- Journal for one pivot of a planter's lifting linkage.
- Datum: the side face of a square tube, distances outward.
- A bronze bush in the link turns on the journal: bore 16 mm, from 6.5 to 14.5 mm, with a 25 mm flange on its inner end.
- An M10 bolt runs through tube, sleeve and a 30 mm washer. It has to be fully tight while the link still swings freely.
- The tube is 50 mm square with 3 mm walls. A steel crush sleeve, 15.9 mm outside with a 10.2 mm bore, is welded through it and dressed flush, for the bolt to clamp on.
- Load: 2.4 kN radially at worst. Slow swings of up to 38 degrees.
- Dusty and wet.
- 40 a year.

If the bolt clamped the link directly, tightening it would lock the pivot. The sleeve takes the clamping instead. It is 14.65 mm long and the bush ends at 14.5 mm, so the washer lands on steel and leaves 0.15 mm free.

The inner end is a 24 mm head, 6.35 mm long. It holds the link off the tube and gives the bush's flange a shoulder, again with 0.15 mm of play. It also passes the clamp force into the crush sleeve, which keeps the tube's walls from caving in.

The journal is 15.88 mm in a 16 mm bore, loose enough to keep moving with some dust in it. At 2.4 kN the bush carries 2,400 / (16 x 8) = 19 MPa, which suits slow bronze.

Both diameters and the 10.2 mm bore come from one chucking of free-cutting bar, so journal and bore are concentric. The bolt has 0.2 mm of play in the bore, so the journal can sit 0.1 mm off the bolt's axis. After parting off, the end is faced to length and the sleeve is zinc-plated.

CAD program (build123d, mm):

```python
"""Pivot sleeve."""

import math
from build123d import *

LEAD_IN = 0.5
SQUARE = 50
LINK_Y = 33
PIN_HOLE = 10.2
JOURNAL_D = 16
BUSH_L = 6.5
BUSH_FLANGE = 1.5
END_PLAY = 0.15


def outline(*points):
    """A polygon of corners (x, y) or (x, y, radius)."""
    spans = []
    for a, b, c in zip(points[-1:] + points[:-1], points, points[1:] + points[:1]):
        tip = Vector(*b[:2])
        u, v = (Vector(*a[:2]) - tip).normalized(), (Vector(*c[:2]) - tip).normalized()
        half, r = math.radians(u.get_angle(v)) / 2, b[2] if len(b) > 2 else 0
        spans.append((tip + u * (r / math.tan(half)), tip + (u + v).normalized() * (r / math.sin(half) - r), tip + v * (r / math.tan(half))) if r else (tip,))
    arcs = [Edge.make_three_point_arc(*span) for span in spans if len(span) > 1]
    face = Face(Wire(arcs + [Edge.make_line(a[-1], b[0]) for a, b in zip(spans, spans[1:] + spans[:1])]))
    return face if face.normal_at().Z > 0 else -face


def section(points):
    """The half section (r, z) of a round piece, ready to revolve about Z."""
    return Plane.XZ * outline(*points)


HALF = SQUARE / 2
SLEEVE_STEP = LINK_Y - BUSH_FLANGE - END_PLAY - HALF
SLEEVE_L, JOURNAL_R = LINK_Y + BUSH_L + END_PLAY - HALF, JOURNAL_D / 2 - 0.06
PIVOT_SLEEVE = [(PIN_HOLE / 2, 0), (12, 0), (12, SLEEVE_STEP), (JOURNAL_R, SLEEVE_STEP), (JOURNAL_R, SLEEVE_L - LEAD_IN), (JOURNAL_R - LEAD_IN, SLEEVE_L),
                (PIN_HOLE / 2, SLEEVE_L)]
points = PIVOT_SLEEVE

with BuildPart() as part:
    revolve(section(points), Axis.Z)

result = part.part
```
